A small stepper with a built-in lead screw shifts a trim weight inside a swimming robot. It needs an adapter to the unit's frame. Datum: the motor's axis.
- Motor: 28 mm square, with a pilot of 22 mm standing 2 mm proud, and four M2.5 threads on a 23 mm square, 4 mm deep. The stock screws are 6 mm long.
- Frame: a flat upright with two M3 threads, 39 mm apart, level with the axis. It has a 10 mm hole for the lead screw and 6 mm holes opposite the motor's four screws.
- The nut's position can be up to 0.4 mm off. The screw must be set in line with it at assembly, then stay there.
- Push and pull: up to 90 N along the axis.
- A rib of the hull lies 15 mm below the axis.
- Dry inside. Ten a year.

If the motor were screwed straight to the upright, its screw would sit wherever the holes put it and could bind in the nut. So the motor goes on a plate of its own, and the plate can shift. Its two outer holes are 4 mm for M3 screws, which gives 0.5 mm each way. The assembler runs the nut close to the motor, lets the plate settle and tightens the screws.

It is cut from 3 mm 5052 sheet. That thickness swallows the 2 mm pilot, so the plate lies flat on the upright. It also leaves 3 mm of the 6 mm screws in the motor's 4 mm threads, so they don't bottom.

The body is 32 × 29 mm, which stays 0.5 mm above the rib when centred. Two ears reach out to 48 mm. When the motor pushes the weight away, each takes 45 N about 8 mm from the motor's screws: 360 N mm on a 9 × 3 section is 27 MPa. The motor's small screw holes are drilled, as they are narrower than the sheet is thick.

The model, in FreeCAD:

```python
"""Motor plate."""

import math

import FreeCAD as App
import Part
from FreeCAD import Vector

CLEAR = {2: 2.4, 2.5: 2.9, 3: 3.4, 4: 4.5, 5: 5.5}  # clearance holes, ISO 273 medium
TRIM_T = 3
STEPPER_S = 28
STEPPER_HOLES = 23
STEPPER_PILOT = 22
MOTOR_PLATE_SCREWS, MOTOR_PLATE_EAR, MOTOR_PLATE_HOLE = 39, 4.5, 4  # the wide holes let the lead screw be set in line with its nut


def polygon(points):
    """A closed outline; a third number rounds that corner."""
    corners = [Vector(p[0], p[1], 0) for p in points]
    arcs, ends = [], []
    for i, p in enumerate(points):
        corner = corners[i]
        if len(p) > 2:
            r = p[2]
            to_last = (corners[i - 1] - corner).normalize()
            to_next = (corners[(i + 1) % len(corners)] - corner).normalize()
            inward = (to_last + to_next).normalize()
            angle = to_last.getAngle(to_next) / 2
            trim = r / math.tan(angle)
            start, end = corner + to_last * trim, corner + to_next * trim
            middle = corner + inward * (r / math.sin(angle) - r)
            arcs.append(Part.Arc(start, middle, end).toShape())
            ends.append((start, end))
        else:
            arcs.append(None)
            ends.append((corner, corner))
    edges = []
    for i, arc in enumerate(arcs):
        if arc:
            edges.append(arc)
        edges.append(Part.LineSegment(ends[i][1], ends[(i + 1) % len(ends)][0]).toShape())
    return Part.Face(Part.Wire(edges))


def hole(x, y, radius):
    return Part.makeCylinder(radius, TRIM_T + 2, Vector(x, y, -1))


side, ear = STEPPER_S / 2, MOTOR_PLATE_SCREWS / 2 + MOTOR_PLATE_EAR
half = [(side + 2, side + 0.5, 2), (side + 2, MOTOR_PLATE_EAR + 2), (ear, MOTOR_PLATE_EAR, 3), (ear, -MOTOR_PLATE_EAR, 3), (side + 2, -MOTOR_PLATE_EAR - 2), (side + 2, -side - 0.5, 2)]
plate = polygon(half + [(-x, -y, *r) for x, y, *r in half]).extrude(Vector(0, 0, TRIM_T))

holes = [hole(0, 0, STEPPER_PILOT / 2 + 0.2)]
for x in (-STEPPER_HOLES / 2, STEPPER_HOLES / 2):
    for y in (-STEPPER_HOLES / 2, STEPPER_HOLES / 2):
        holes.append(hole(x, y, CLEAR[2.5] / 2))
for x in (-MOTOR_PLATE_SCREWS / 2, MOTOR_PLATE_SCREWS / 2):
    holes.append(hole(x, 0, MOTOR_PLATE_HOLE / 2))

result = plate.cut(holes)
Part.show(result)
```
